This is the rear half of a 500 g three-pole contactor. It holds the magnet and hangs on a 35 x 7.5 mm IEC 60715 rail, or on M4 screws driven from the front near (20, 32) and (-20, -35). Datum: middle of the mounting face, y up, z forward.

The housing closes it at z = 45.5; its screw holes at (-5.8, ±35.3) take ST2.9 x 9.5 screws and have 5 mm counterbores, 1 mm deep. The fixed core, 18 wide and 48 high, is centred on x = -5.8 with its back at z = 7.5, and recoils 0.8 mm. Two 8 x 7 mm rubber cushions, 8.7 deep, flank it 13 mm off axis; the coil former, 36.6 x 32.6 mm, presses on them at z = 14.8. From z = 35 forward the former has a bar at the top, 19.2 mm wide and centred on x = -5.8, and two 6 mm feet at the bottom, 14 mm to each side of that axis; all three sit in the base's end walls, and the coil wires enter beside the bar. The M3.5 coil screws at (-19.8, 35.3) and (8.2, 35.3) reach back to z = 33.2. A latch 16.6 mm wide (head 20) holds the lower rail lip and slides 2.7 mm; its spring reaches 14.6 N. Terminals nearby run warm. 500,000 a year.

Rail, magnet and housing all locate on this one part, beside warm terminals. PA6-GF30 V0 is stiff and flame resistant, and 500,000 a year pays for a mould with slides for the rail hook, waist and latch way.

The rail recess is 35.4 mm high for a 35 mm rail. A fixed hook reaches 1.6 mm behind the upper lip. Below it, two lips guide the latch and an abutment takes its spring. One panel hole is a 13.2 mm slot, so the plate's holes may be 63 to 71 mm apart in height; sideways they are 40 mm apart.

The floor behind the core lies at z = 6.7, which gives the 0.8 mm of recoil. From the pocket floor at z = 7 to the coil former is 7.8 mm, so the cushions are squeezed by 0.9 mm, and the pockets are about 1 mm higher than the rubber to let it bulge. Spigots of 4.8 mm centre the housing. The waist keeps end walls near 1.8 mm.

CAD program (CadQuery, mm):

```python
"""Base."""

import cadquery as cq

WIDTH, HEIGHT = 56, 83
WALL, THIN, DRAFT, PLAY = 1.8, 1.2, 0.5, 0.2
EDGE_R = 0.8
BLEND = 0.3
SIDE, END = WIDTH / 2, HEIGHT / 2
AXIS_X, PITCH, AUX_X = -5.8, 14, 21  # middle pole, magnet and coupling lie on one axis
BOTH = (1, -1)
RAIL_Z, PLATE_Z, COLLAR_Z, TRAY_Z, SEAM_Z = 5, 7, 31.5, 33.5, 45.5
M35_D = 3.5
ST29_PILOT = 2.4
MAIN_END = 31.5
AUX_END = 26.5
BLOCK_X = 17.3
SCREW_Y = 35.3
BOSS_D = 6.5
SPIGOT_D = 4.8
SPIGOT_H = 1
STACK = 18
CORE_L = 48
CORE_FLOAT = 0.5
CORE_RECOIL = 0.8
CORE_Z = PLATE_Z + CORE_FLOAT
RECOIL_Z = CORE_Z - CORE_RECOIL
BOBBIN_Z, FLANGE_T, FLANGE = (14.8, 36.5), 1.5, (36.6, 32.6)
CUSHION = (8, 7, 8.7)  # squeezed by a tenth between base and bobbin
BULGE = 1  # room for that in the pocket
CUSHION_X = (STACK + CUSHION[0]) / 2
TERMINAL_Z = 39.5
TERMINAL_T = 1.2
PAD_Z = TERMINAL_Z + TERMINAL_T
ENTRY_W = 8.8
FOOT_W = 6
HUMP_Y = 28
BAR_W = 2 * PITCH - ENTRY_W  # between the coil wire entries
WAIST_Y, GROOVE_Y, GROOVE_DEPTH = 19, (9.5, 15.3), 1.7
SIDE_WINDOW_Y, SIDE_WINDOW_Z = (13.4, 19.2), (35.5, 41.5)
PANEL_X, PANEL_D, PANEL_SLOT, PANEL_SLOT_Y = 20, 4.8, 13.2, 32  # M4 panel screws on 40 x 63 to 71
RAIL_RECESS, RAIL_SLOT, RAIL_REACH, RAIL_HOOK_Y = 35.4, 1.3, 1.6, 19.3
RAIL_TOP = RAIL_HOOK_Y + RAIL_REACH
RAIL_BOTTOM = RAIL_TOP - RAIL_RECESS
RAIL_SEAT_X, RELIEF_Y, WEDGE_Y, WEDGE_Z, BEVEL_Z = 23.5, -17, 23, 1.5, 3.5  # the seat is relieved at both ends
LATCH_X = 8.5
LATCH_TRAVEL = 2.7
LATCH_HEAD_X = 10
LATCH_HEAD_L = 2.4
LIP = 1.5
LATCH_HEAD_Y = RAIL_BOTTOM - LATCH_HEAD_L
ABUTMENT_Y = -30
SHOULDER_Y = -35
EYE = (6.4, 2.2)
LATCH_SPRING = 3.5
ABUTMENT_L = 2.5
ABUTMENT_Z = 2.3


def span(size, middle=0):
    return middle - size / 2, middle + size / 2


def side(sign, first, last, middle=0):
    return middle + sign * first, middle + sign * last


def block(x, y, z, along="z", r=0, draft=DRAFT):
    """Extrudes a rectangle through the span named by along, narrowing by the draft as it goes."""
    name, u, v, (start, stop) = {"x": ("YZ", y, z, x), "y": ("ZX", z, x, y), "z": ("XY", x, y, z)}[along]
    outline = cq.Sketch().rect(abs(u[1] - u[0]), abs(v[1] - v[0]))
    if r:
        outline = outline.vertices().fillet(r)
    plane = cq.Plane.named(name)
    origin = plane.toWorldCoords((sum(u) / 2, sum(v) / 2, start))
    return (
        cq.Workplane(cq.Plane(origin, plane.xDir, plane.zDir * (stop - start)))
        .placeSketch(outline)
        .extrude(abs(stop - start), taper=draft)
    )


def boss(x, y, d, z):
    """Extrudes a circle through the span z, narrowing by the draft as it goes."""
    plane = cq.Plane((x, y, z[0]), (1, 0, 0), (0, 0, z[1] - z[0]))
    return cq.Workplane(plane).circle(d / 2).extrude(abs(z[1] - z[0]), taper=DRAFT)


# mounting plate, waist and collar
base = (
    block(span(WIDTH), span(HEIGHT), (PLATE_Z + 0.5, 0), r=EDGE_R)
    .union(block(span(WIDTH), span(2 * HUMP_Y + 2), (PLATE_Z + 0.5, COLLAR_Z - 0.5), draft=0))
    .union(block(span(WIDTH), span(HEIGHT), (COLLAR_Z - 0.5, SEAM_Z), r=EDGE_R))
)
for sx in BOTH:
    for sy in BOTH:
        base = base.cut(block(side(sx, SIDE - GROOVE_DEPTH, WIDTH), side(sy, *GROOVE_Y), (0, COLLAR_Z - 1)))
        base = base.cut(block(side(sx, SIDE, SIDE - 2 * WALL), side(sy, *SIDE_WINDOW_Y), SIDE_WINDOW_Z, "x"))
    # the bays right of x = 17.3, top and bottom, are open down to the plate, for the screwdriver
    base = base.cut(block((BLOCK_X, SIDE - WALL - PLAY), side(sx, AUX_END, HEIGHT), (SEAM_Z, COLLAR_Z - 2)))
base = base.cut(block((-SIDE + WALL + PLAY, AUX_X), (-MAIN_END, -HEIGHT), (SEAM_Z, COLLAR_Z - 2)))

# tray and magnet well
inside = SIDE - WALL - PLAY
base = (
    base.cut(block(span(2 * inside), span(2 * (AUX_END - WALL)), (SEAM_Z, TRAY_Z)))
    .cut(block((-inside, BLOCK_X - WALL), (WALL - MAIN_END, END - WALL), (SEAM_Z, TRAY_Z)))
    .cut(block(span(2 * (inside - GROOVE_DEPTH + PLAY)), span(2 * (WAIST_Y - WALL)), (TRAY_Z, PLATE_Z), r=EDGE_R))
    .cut(block(span(2 * (inside - PLAY)), span(2 * (GROOVE_Y[0] - WALL)), (TRAY_Z, PLATE_Z), r=EDGE_R))
    .cut(block(span(FLANGE[0] - 2 * WALL, AXIS_X), span(2 * (HUMP_Y - WALL)), (TRAY_Z, PLATE_Z), r=EDGE_R))
)
# room behind the core, which recoils on its cushions as the magnet closes
base = base.cut(block(span(STACK + 2 * THIN, AXIS_X), span(CORE_L), (PLATE_Z, RECOIL_Z), r=EDGE_R))
# coil wire entries, and notches that locate the bobbin's bar and feet
notch_z = (SEAM_Z, BOBBIN_Z[1] - FLANGE_T - PLAY)
base = (
    base.cut(block(span(2 * PITCH + ENTRY_W, AXIS_X), (SCREW_Y, HEIGHT), (SEAM_Z, PAD_Z)))
    .cut(block(span(BAR_W + 2 * PLAY, AXIS_X), (SCREW_Y, HEIGHT), notch_z))
    .union(block(span(2 * WALL, AXIS_X), (1 - MAIN_END, -SCREW_Y), (COLLAR_Z - 0.5, SEAM_Z)))
)
for s in BOTH:
    base = base.cut(block(span(FOOT_W + 2 * PLAY, AXIS_X + s * PITCH), (-HUMP_Y, -HEIGHT), notch_z))
    # clears the coil screw's end
    base = base.cut(boss(AXIS_X + s * PITCH, SCREW_Y, M35_D + 1, (TRAY_Z, COLLAR_Z + 1)))
    # cushion pockets, whose ends guide the core
    pocket = CUSHION_X + CUSHION[0] / 2 + PLAY
    top = BOBBIN_Z[0] - 1
    base = base.union(
        block(
            side(s, STACK / 2 + PLAY, pocket + THIN, AXIS_X),
            span(CUSHION[1] + BULGE + 2 * (PLAY + THIN)),
            (RECOIL_Z, top),
        )
    )
    base = base.cut(block(side(s, 0, pocket, AXIS_X), span(CUSHION[1] + BULGE + PLAY), (top, PLATE_Z)))
    # screw bosses with spigots for the housing
    base = (
        base.union(boss(AXIS_X, s * SCREW_Y, BOSS_D, (COLLAR_Z - 0.5, SEAM_Z)))
        .union(boss(AXIS_X, s * SCREW_Y, SPIGOT_D, (SEAM_Z, SEAM_Z + SPIGOT_H)))
        .cut(boss(AXIS_X, s * SCREW_Y, ST29_PILOT, (SEAM_Z + SPIGOT_H, TRAY_Z)))
    )

# the waist is drawn in from both sides, round the magnet well
for sx in BOTH:
    for sy in BOTH:
        for inner_x, inner_y in ((0, HUMP_Y), (AXIS_X + sx * FLANGE[0] / 2, WAIST_Y)):
            base = base.cut(
                block((sx * SIDE, inner_x), side(sy, inner_y, HEIGHT), (PLATE_Z, COLLAR_Z), "x", EDGE_R)
            )

# rail recess with its fixed hook, the bevel that swings past the lower lip, and the relieved ends
lip_z = RAIL_Z - RAIL_SLOT
base = base.cut(
    cq.Workplane("YZ")
    .polyline([
        (RELIEF_Y, 0), (RAIL_HOOK_Y, 0), (RAIL_HOOK_Y, lip_z - 0.5), (RAIL_HOOK_Y + BLEND, lip_z),
        (RAIL_TOP, lip_z), (RAIL_TOP, RAIL_Z), (RAIL_BOTTOM, RAIL_Z), (RAIL_BOTTOM, BEVEL_Z),
    ])
    .close()
    .extrude(RAIL_SEAT_X, both=True)
)
for x in (RAIL_SEAT_X, -SIDE):
    base = base.cut(
        cq.Workplane("YZ", origin=(x, 0, 0))
        .polyline([
            (RELIEF_Y, 0), (RAIL_HOOK_Y, 0), (RAIL_HOOK_Y, WEDGE_Z), (WEDGE_Y, lip_z),
            (WEDGE_Y, RAIL_Z), (RELIEF_Y, RAIL_Z),
        ])
        .close()
        .extrude(SIDE - RAIL_SEAT_X)
    )
base = base.cut(block(span(2 * LATCH_X), span(2 * HEIGHT), (0, RAIL_Z)))

# latch way: lips, stop for the head, shoulders for the barbs, spring abutment
for s in BOTH:
    base = base.union(block(side(s, LATCH_X - LIP, LATCH_X + 1), (RAIL_BOTTOM, ABUTMENT_Y), (WALL, 0)))
base = (
    base.cut(block(span(2 * (LATCH_HEAD_X + PLAY)), (0, LATCH_HEAD_Y - LATCH_TRAVEL), (0, RAIL_Z)))
    .cut(block(span(2 * LATCH_HEAD_X), (SHOULDER_Y, -HEIGHT), (0, RAIL_Z)))
    .union(block(span(LATCH_SPRING), (ABUTMENT_Y, ABUTMENT_Y - ABUTMENT_L), (RAIL_Z, ABUTMENT_Z)))
    .cut(block(span(EYE[0] + 3), (SHOULDER_Y - 1, -HEIGHT), (0, PLATE_Z + 1), r=EDGE_R))
)

# the plate is cored from behind, with walls round the panel screws
for s in BOTH:
    base = base.cut(
        block(side(s, LATCH_X + WALL, SIDE - WALL), (WEDGE_Y + WALL, END - WALL), (0, RAIL_Z), r=EDGE_R)
    )
    for x, rim in (((LATCH_HEAD_X + WALL, PANEL_X - WALL / 2), EDGE_R), ((PANEL_X + WALL / 2, SIDE - WALL), WALL)):
        base = base.cut(block(side(s, *x), (RELIEF_Y - rim, WALL - END), (0, RAIL_Z), r=EDGE_R))
base = (
    base.union(block(span(PANEL_D + 2 * THIN, PANEL_X), (WEDGE_Y + 1, END - 1), (RAIL_Z, 0)))
    .union(block(span(PANEL_D + 2 * THIN, -PANEL_X), (PANEL_D / 2 + THIN - SCREW_Y, 1 - END), (RAIL_Z, 0)))
    .cut(
        cq.Workplane("XY", origin=(PANEL_X, PANEL_SLOT_Y, 0))
        .slot2D(PANEL_SLOT, PANEL_D, 90)
        .extrude(PLATE_Z + 1, taper=DRAFT)
    )
    .cut(boss(-PANEL_X, -SCREW_Y, PANEL_D, (0, PLATE_Z + 1)))
)

result = base
```
